- Front piece of a plug-in fan module: grip, exhaust duct and catch. 60,000 a year; air to 60 °C; flame class V-0.
- Datum: module axis and the bay plate's front face; x right, z up, seen from the front.
- Bay: 40.5 mm square, 1 mm sheet. Each side wall has an opening at mid-height from 2.8 mm deep. The left wall has another for the lock's pawl, from the plate's back face down to 7.5 mm deep. Hold a 100 N pull; release at 12 N a side or less.
- Project 32 mm at most.
- A 38 mm square guard plate seats 17.85 mm deep. Three M3 screws at (±16, 16) and (-16, -16) pull 250 N each, their tips at 13 mm. Sheets and spacer have 1.75 mm locating holes at (11.5, 17.4) and (-17.4, -11.5).
- Contact fingers lie 19.7 mm from the axis, from 9 mm deep to the guard.
- Lock screw at (-15.5, 15.5): 6.5 mm head, 4 mm shoulder. Its 3 mm thick pawl swings 90° out to the left and presses its stops with 55 N.

The grip stands in the exhaust, so I make it a hollow loop on a duct. PC-ABS V0 is tough enough to mould the latches in one piece with it, which saves catches and springs.

A 42 mm rim laps the bay by 0.75 mm a side and takes the push. Each latch is rooted near the nose, 26.3 mm ahead of its barb. The barb catches 1.85 mm, and its face is undercut by 28°, so that a pull draws it outward. A web behind the pad stops the squeeze.

The screws run into brass inserts 5 mm long, in corner bosses. These reach 19.6 mm from the axis, just under the contact fingers. Two 1.6 mm pegs locate the layers.

A pocket open to the left takes the pawl and a cradle for the screw's end. A pad on the left wall and the duct's roof stop the pawl's tail.

The mould needs slides on both sides. A third, from below, forms the barbs' throats. Latch stress and squeeze are still to be tested.

The model, in build123d:

```python
"""Handle. The origin is on the module axis, 25 mm behind the bay plate's front face (y = -25); y runs into the bay, z up."""

from functools import cache
from math import radians, tan
from build123d import *

BAY = 40.5
RIM = BAY + 1.5
DRAFT = 0.6
SLOPE = tan(radians(DRAFT))
TIE = 16
TIE_HOLE = 3.5
TIES = [(-TIE, TIE), (TIE, TIE), (-TIE, -TIE)]
FREE_CORNER = (TIE, -TIE)
PEGS = [(11.5, 17.4), (-17.4, -11.5)]
PEG_D = 1.6
PEG_L = 1.8
SPACER_L = 6.5
SHIELD_T = 0.15
GRILLE_T = 0.5
REAR_Y = -SPACER_L - SHIELD_T - GRILLE_T
DUCT, DUCT_R, DUCT_INSIDE, DUCT_BORE = 38.2, 3.5, 34.8, 38
RIM_R, RIM_BACK, RIM_FRONT = 2, -25, -27.5
RAMP_Y, RAMP_Z = -22, 13  # where the square mouth runs into the round bore
NOSE_Y = -52.5
CHEEK = [(21.5, -26.2), (17.3, -30.3), (15, -33.7), (13.8, -38), (13.4, -44), (13.1, -48.5), (12, -51.2), (9, -52.2), (4.5, -52.4), (0, NOSE_Y)]  # x, y
CREST = [(-26.6, 25), (-27.6, 17.8), (-29.7, 12.5), (-33.2, 9.1), (-38, 7), (-45, 5.7), (-54, 4.6)]  # y, z
LOOP_INSIDE = [(18.5, -25.3), (14.3, -29.4), (11.4, -33.4), (9.9, -39), (9.4, -43.5), (8.4, -46.6), (5.6, -49), (0, -49.7)]  # x, y
LOOP_GROOVE = [(9.45, -36), (9.38, -41), (9.25, -45), (8.6, -47.6), (6, -49.9), (0, -50.6)]  # x, y
GROOVE_PITCH, GROOVE_H = 2.5, 1.25
DISH = [(-30.4, 3.3), (-33, 4.7), (-37, 5.3), (-41, 5), (-45, 4.3), (-48.5, 3.3)]  # finger dish: y, z
DISH_DEPTH, DISH_LIP, TOOTH_PITCH, TOOTH_W = 1.3, 0.8, 2.4, 0.9
BADGE = (12, 6)
INSERT_D, INSERT_L, INSERT_WALL = 4, 5, 1.5  # in bosses under the shield's fingers
INSERT_BOSS_L = INSERT_L + 0.5
LATCH_H, SLOT_H, LATCH_ROOT, SLOT_END = 4.2, 6.4, -48.6, -16
PAD = [(13.75, -47.3), (14.1, -43.8), (15.7, -39.4), (19.3, -34.2)]  # x, y
KNUCKLE = [(19.2, -33.7), (16.7, -31), (17.3, -30.1), (18.3, -29.9), (19.4, -28.6), (19.5, -27.7), (18.6, -26.8)]
NOTCH_RIB_X, NOTCH_RIB_H = 18.1, 1.6
BARB_X, BARB_Y, HOOK_X, HOOK_ANGLE, HOOK_R = 22.1, -22.3, 19.4, 28, 0.4  # the catch is undercut, so that a pull draws the barb outward
HOOK_Y = BARB_Y + (BARB_X - HOOK_X) * tan(radians(HOOK_ANGLE))
BARB = [(18.6, BARB_Y - 1.5), (HOOK_X, BARB_Y - 0.5), (HOOK_X, HOOK_Y), (BARB_X, BARB_Y), (BARB_X, BARB_Y + 0.6), (19.2, -17.2), (16.4, -17.1)]  # the lead-in is flattened, so that it cannot jam
STRIP_X, STRIP_Y = 19.2, (BARB_Y - 1.1, BARB_Y + 2.9)  # under each barb a strip of the duct's wall is drafted downward, 0.2 deep
LATCH_BACK = [(15.7, -24), (13.4, -30), (12.2, -34), (11.8, -37), (11.65, LATCH_ROOT + 0.5), (11.35, LATCH_ROOT)]
WINDOW, WINDOW_Y, WINDOW_PITCH = (1.3, 2), -46, 2.2
WINDOW_FLOORS = [13.2, 12.9, 12.9, 13, 13.5, 14.5]
RIB_X, STOP_X, STOP_Y = 8.9, 10.8, -37  # the web behind the pad stops it when the barb is 2.6 in
LOBE_Y, LOBE_FLOOR = -50.4, 11.3  # the pocket in front of the latch's root
LOCK_X, LOCK_Z, LOCK_SEAT_Y = -15.5, 15.5, -27.2
HEAD_D = 6.5
SHOULDER_D = 4
PILOT_D = 2.35
CLIP_OUTSIDE = 4.5
SPRING_D = 3.8
PAWL_W = 7.4
TAIL_LOW = -1.15
POCKET_END, POCKET_LOW, CRADLE, CLIP_ROOM = -17.8, 7.9, (-15.9, -14.5), 1.5
LOCK_EAR, LOCK_WALL_X = (7, 8, 2.8), -11.4


def across(y):
    """The plane across the air at y, with x and z as its axes; it faces the nose."""
    return Plane.XZ.offset(-y)


def plan(points, half_height, shift=0):
    """An upright prism on a curve that runs from the right side round to the middle of the nose."""
    with BuildPart() as prism:
        with BuildSketch():
            with BuildLine():
                side = [(x + shift * bool(x), y) for x, y in points]
                Spline(*side, *[(-x, y) for x, y in side[-2::-1]])
                Line(side[0], (-side[0][0], side[0][1]))
            make_face()
        extrude(amount=half_height, both=True)
    return prism.part


def profile(points, half_width=25):
    """A prism along x on a side outline that is the same above and below the axis."""
    with BuildPart() as prism:
        with BuildSketch(Plane.YZ):
            with BuildLine():
                upper, lower = Spline(*points), Spline(*[(y, -z) for y, z in points])
                Line(upper @ 0, lower @ 0)
                Line(upper @ 1, lower @ 1)
            make_face()
        extrude(amount=half_width, both=True)
    return prism.part


def wedge(height, y0, y1, taper, x0=8, x1=24):
    """A bar on the right side, drafted for the side core: height holds at the cheek's waist."""
    with BuildPart() as bar:
        with BuildSketch(across(y0)):
            inner, outer = (height / 2 + taper * SLOPE * (x - 13) for x in (x0, x1))
            Polygon((x0, -inner), (x1, -outer), (x1, outer), (x0, inner), align=None)
        extrude(amount=y0 - y1)
    return bar.part


def both_sides(part):
    return [part, part.mirror(Plane.YZ)]


@cache
def handle_bore():
    """The air's way through the handle: round at the fan, then the inside of the loop."""
    with BuildPart() as front:
        with BuildSketch(across(RAMP_Y)):
            Rectangle(DUCT, 2 * RAMP_Z)
        extrude(amount=RAMP_Y - NOSE_Y, taper=DRAFT)
        add(plan([(22, RAMP_Y), *LOOP_INSIDE], DUCT), mode=Mode.INTERSECT)
    with BuildPart() as room:
        with BuildSketch(across(REAR_Y)):
            Rectangle(DUCT, DUCT)
        extrude(amount=REAR_Y - RAMP_Y)
        add(front.part)
        with BuildSketch():  # ribs on the web behind each pad
            Polygon((RIB_X, -46), (STOP_X, -46), (STOP_X, STOP_Y), (RIB_X + 0.2, STOP_Y), align=None)
            mirror(about=Plane.YZ)
        extrude(amount=SLOT_H / 2 + 1.2, both=True, mode=Mode.SUBTRACT)
        with BuildSketch(across(RIM_FRONT)):  # the pad that stops the pawl's tail
            with Locations((LOCK_X + TAIL_LOW, SLOT_H / 2 - 0.2)):
                Rectangle(4, 7, align=(Align.MAX, Align.MIN))
        extrude(amount=RIM_FRONT - POCKET_END - 1, taper=DRAFT, mode=Mode.SUBTRACT)
        with BuildSketch(across(REAR_Y)):
            Circle(DUCT_BORE / 2)
            Rectangle(DUCT_INSIDE + 0.3, DUCT_INSIDE + 0.3, mode=Mode.INTERSECT)
        extrude(amount=REAR_Y - NOSE_Y, taper=DRAFT, mode=Mode.INTERSECT)
    return room.part


@cache
def loop_grooves():
    with BuildPart() as grooves:
        with BuildSketch(across(LOOP_GROOVE[0][1])):
            with GridLocations(1, GROOVE_PITCH, 1, 3):
                Rectangle(30, GROOVE_H)
        extrude(amount=16, taper=DRAFT)
        add(plan(LOOP_GROOVE, SLOT_H), mode=Mode.INTERSECT)
    return grooves.part


def handle_mouth():
    """The square mouth above and below the loop, whose corners ramp into the bore."""
    half = DUCT_INSIDE / 2
    with BuildPart() as mouth:
        with BuildSketch(across(RAMP_Y)):
            Polygon((12, 9.5), (half, half - 0.6), (half, half), (LOCK_WALL_X, half), (LOCK_WALL_X, 9.5), align=None)
            Polygon((-12, -9.5), (-half, 0.6 - half), (-half, -half), (half, -half), (half, 0.6 - half), (12, -9.5), align=None)
        extrude(amount=9, taper=-DRAFT)
        with BuildSketch():
            Polygon((0, RAMP_Y), (0, RAMP_Y - 9), (26, RAMP_Y - 9), (26, RIM_FRONT), (DUCT_BORE / 2 + 0.1, RAMP_Y), align=None)
        revolve(axis=Axis.Y, mode=Mode.INTERSECT)
    return mouth.part


def pull_loop():
    with BuildPart() as lobes:  # the cheeks end in round lobes beside the flat nose
        with BuildSketch(Plane.YZ):
            with BuildLine():
                FilletPolyline((-20, 12), (NOSE_Y + 0.2, 4.2), (NOSE_Y + 0.2, -4.2), (-20, -12), radius=4.4)
                Polyline((-20, 12), (-20, -12))
            make_face()
            with Locations((-28, 0)):
                Rectangle(16, 60)
        extrude(amount=25, both=True)
        with BuildSketch():
            Polygon((-13.4, -36), (-10.4, NOSE_Y - 0.3), (10.4, NOSE_Y - 0.3), (13.4, -36), align=None)
            fillet(vertices().group_by(Axis.Y)[0], 6)
        extrude(amount=10, both=True)
    with BuildPart() as loop:
        add(plan(CHEEK, 30))
        add(profile(CREST), mode=Mode.INTERSECT)
        fillet([e for e in edges() if e.bounding_box().min.Y < NOSE_Y + 1 and e.length > 30], 0.9)
        add(lobes.part, mode=Mode.INTERSECT)
        with BuildSketch(across(RIM_BACK)):
            RectangleRounded(RIM, RIM - 1.2, RIM_R)
        extrude(amount=30, mode=Mode.INTERSECT)
    return loop.part


def dish_lips():
    """The raised crescents above and below each pad."""
    with BuildPart() as lips:
        add(profile([(y, z + DISH_LIP) for y, z in DISH[:3]]))
        add(profile(DISH), mode=Mode.SUBTRACT)
        add(plan([(x + max(0, y + 39) / 12 - 0.2, y) if x else (x, y) for x, y in CHEEK], 10), mode=Mode.INTERSECT)
    return lips.part


def dish_pockets():
    """The rows of pockets that leave grip teeth beside each pad."""
    with BuildPart() as pockets:
        add(profile(DISH))
        add(plan(CHEEK, 10, -DISH_DEPTH), mode=Mode.SUBTRACT)
        with Locations(*[(0, DISH[0][0] - TOOTH_PITCH * k, 0) for k in range(1, 7)]):
            Box(50, TOOTH_W, 20, mode=Mode.SUBTRACT)
    return pockets.part


def latch_slot():
    with BuildPart() as slot:
        add(wedge(SLOT_H, LATCH_ROOT, SLOT_END, 1))
        with BuildSketch():
            Polygon((0, LATCH_ROOT), (STOP_X + 0.12, LATCH_ROOT), (STOP_X, STOP_Y), (0, STOP_Y), align=None)
        extrude(amount=SLOT_H, both=True, mode=Mode.SUBTRACT)
    return slot.part


def latch():
    """The right latch: neck, windowed pad, knuckle, arm and barb."""
    neck, root = PAD[0][0], LATCH_BACK[-1]
    with BuildPart() as arm:
        with BuildSketch():
            with BuildLine():
                Spline(*PAD)
                Polyline(PAD[-1], *KNUCKLE, *BARB, *LATCH_BACK, (neck, root[1]), PAD[0])
            make_face()
            fillet(vertices().sort_by_distance((HOOK_X, HOOK_Y, 0))[0], HOOK_R)
        extrude(amount=LATCH_H, both=True)
        add(wedge(LATCH_H, NOSE_Y, SLOT_END, -1), mode=Mode.INTERSECT)
        with BuildSketch():  # rib between the pad and the knuckle
            Polygon((16, PAD[-1][1]), (NOTCH_RIB_X, PAD[-1][1]), (NOTCH_RIB_X, -29), (16, -29), align=None)
        extrude(amount=NOTCH_RIB_H / 2, both=True)
        with BuildSketch():  # the root spreads over the height of the slot
            Polygon(root, (neck, root[1]), (neck - 0.8, LOBE_Y), (root[0], LOBE_Y), align=None)
        extrude(amount=SLOT_H / 2, both=True)
        for k, floor in enumerate(WINDOW_FLOORS):
            with BuildSketch(Plane.YZ.offset(floor)):
                with Locations((WINDOW_Y + k * WINDOW_PITCH, 0)):
                    Rectangle(*WINDOW)
            extrude(amount=8, taper=-DRAFT, mode=Mode.SUBTRACT)
    return arm.part


def wall_strip():
    """The room beside the drafted strip of wall under the right barb."""
    with BuildPart() as strip:
        with BuildSketch(across(STRIP_Y[0])):
            Polygon((STRIP_X, 0), (STRIP_X - RIM * SLOPE, -RIM), (RIM / 2, -RIM), (RIM / 2, 0), align=None)
        extrude(amount=STRIP_Y[0] - STRIP_Y[1])
    return strip.part


def pawl_pocket():
    """Open to the left side: room for the pawl and its tail, and seats for the spring, the screw's pilot and the clip."""
    floor, roof, edge = -7.4, DUCT_INSIDE / 2 + 0.15, LOCK_X + PAWL_W / 2 + 0.3
    with BuildPart() as pocket:
        with BuildSketch(Plane.YZ.offset(floor)):
            with Locations((POCKET_END, POCKET_LOW)):
                RectangleRounded(POCKET_END - RIM_BACK - 0.15, RIM / 2 + 2 - POCKET_LOW, 0.5, align=(Align.MAX, Align.MIN))
        extrude(amount=-RIM / 2 - floor - 0.1, taper=-DRAFT)
        with BuildSketch(across(CRADLE[0])):
            Polygon((floor, roof), (floor, 25), (edge, 25), (edge, roof + (floor - edge) * SLOPE), align=None)
        extrude(amount=10, mode=Mode.SUBTRACT)
        for diameter, front, back in ((SPRING_D + 0.3, POCKET_END - 1, CRADLE[0]), (PILOT_D + 0.1, POCKET_END, CRADLE[1] + 1), (CLIP_OUTSIDE + 0.3, CRADLE[1], CRADLE[1] + CLIP_ROOM)):
            with BuildSketch(Plane.YZ.offset(LOCK_X)):
                with Locations((back, LOCK_Z)):
                    Rectangle(back - front, diameter, align=(Align.MAX, Align.CENTER))
            extrude(amount=-RIM / 2 - LOCK_X, taper=-DRAFT)
            with Locations(across(back) * Pos(LOCK_X, LOCK_Z)):
                Cylinder(diameter / 2, back - front, align=(Align.CENTER, Align.CENTER, Align.MIN))
    return pocket.part


@cache
def make_handle():
    with BuildPart() as handle:
        with BuildSketch(across(REAR_Y)):
            RectangleRounded(DUCT, DUCT - 0.3, DUCT_R)
            with Locations((-DUCT / 2, DUCT / 2 + 0.2)):  # raised corner behind the lock
                RectangleRounded(*LOCK_EAR, align=(Align.MIN, Align.MAX))
        extrude(amount=REAR_Y - RIM_BACK, taper=-DRAFT)
        with BuildSketch(across(REAR_Y)):
            with Locations(*TIES):
                Circle(INSERT_D / 2 + INSERT_WALL)
        extrude(amount=INSERT_BOSS_L, taper=-1)
        with BuildSketch(across(RIM_BACK)):
            RectangleRounded(RIM, RIM, RIM_R)
        extrude(amount=RIM_BACK - RIM_FRONT)
        fillet(faces().sort_by(Axis.Y)[0].edges(), 0.5)
        add([pull_loop(), dish_lips()])
        for room in (handle_bore(), handle_mouth(), loop_grooves(), dish_pockets(), *both_sides(latch_slot()), *both_sides(wall_strip()), pawl_pocket()):
            add(room, mode=Mode.SUBTRACT)
        add(both_sides(latch()))
        with BuildSketch(Plane.YZ.offset(LOBE_FLOOR)):  # D-shaped pocket in each lobe
            with Locations((LOBE_Y, 0)):
                Ellipse(1.2, 1.9)
                Rectangle(2, 4, align=(Align.MIN, Align.CENTER), mode=Mode.SUBTRACT)
        add(both_sides(extrude(amount=4, mode=Mode.PRIVATE)), mode=Mode.SUBTRACT)
        with BuildSketch(across(NOSE_Y + 0.25)):  # recess for the airflow badge
            RectangleRounded(*BADGE, 1)
        extrude(amount=1, mode=Mode.SUBTRACT)
        with BuildSketch(across(LOCK_SEAT_Y)):  # seat of the lock screw's head
            with Locations((LOCK_X, LOCK_Z)):
                Circle(HEAD_D / 2 + 0.15)
                with Locations((3.5, -0.7)):
                    Rectangle(7, 5)
        extrude(amount=5, taper=-5, mode=Mode.SUBTRACT)
        with Locations(across(LOCK_SEAT_Y) * Pos(LOCK_X, LOCK_Z)):
            Hole(SHOULDER_D / 2 + 0.06, 3)
        for corner in (*TIES, FREE_CORNER):  # insert seats, cored on into the corners
            with BuildSketch(across(REAR_Y)):
                with Locations(corner):
                    Circle(TIE_HOLE / 2 + 0.1)
            extrude(amount=REAR_Y - (CRADLE[1] + CLIP_ROOM - 0.1 if corner == TIES[0] else RAMP_Y - 0.5), taper=1, mode=Mode.SUBTRACT)
        with BuildSketch(across(REAR_Y)):
            with Locations(*TIES):
                Circle(INSERT_D / 2 + 0.02)
        extrude(amount=INSERT_L, taper=0.75, mode=Mode.SUBTRACT)
        with BuildSketch(across(REAR_Y)):
            with Locations(*PEGS):
                Circle(PEG_D / 2)
        extrude(amount=-GRILLE_T - SHIELD_T - PEG_L)
    return handle.part


result = make_handle()
```
